Each of a vehicle's two bumper stays is bolted to a hollow post. This piece passes through the post and takes the bolt's clamping force, so that the thin walls don't.

- The post is a steel box tube with 2 mm walls, 30 mm deep along the bolt. Its holes are cut to suit, and the piece is welded into both walls.
- In front, the stay's flat foot bears on it: 25 mm across with a 0.3 mm chamfer, tapped M12.
- Behind, the flange of an M12 × 60 bolt bears on it, 26.6 mm across. At least 18 mm of thread must engage in the foot.
- Preload is 50 kN. A person stepping on the bumper adds about 100 N m of bending, and the joint must not open.
- Weld beads must stay clear of both bearing faces.
- Needed: 200 a year.

Length comes from the bolt and the beads. At 40 mm the piece stands 5 mm proud of each wall, clear of the welds, and leaves 20 mm of the bolt in the foot.

The outside is 25 mm, like the foot, and the bore is 13 mm for an M12 bolt. Both mouths have a lead-in of 0.5 mm, so the foot bears on a ring from 14 to 24.4 mm, or 314 mm². The preload presses it with 159 MPa, which S355 takes.

That ring begins to open at 50 kN × (24.4² + 14²) / (8 × 24.4) = 203 N m, twice the step's load.

I turn it from thick tube. Both ends are faced square, because a tilted face would bend the bolt. They are kept free of powder coat, which would creep and lose preload.

The model, in CadQuery:

```python
"""Stay sleeve."""

import cadquery as cq

STAY_FOOT_D = 25
STAY_SLEEVE_L, STAY_SLEEVE_BORE = 40, 13                                       # the foot's seat stands proud of the post and of its welds
STAY_LEAD = 0.5


def sleeve(bore, outside, length, lead=0.5):
    """A ring about z with a lead-in at both mouths."""
    ring = cq.Workplane("XY").circle(outside / 2).circle(bore / 2).extrude(length)
    return ring.edges(cq.selectors.RadiusNthSelector(0)).chamfer(lead)


result = sleeve(STAY_SLEEVE_BORE, STAY_FOOT_D, STAY_SLEEVE_L, STAY_LEAD)
```
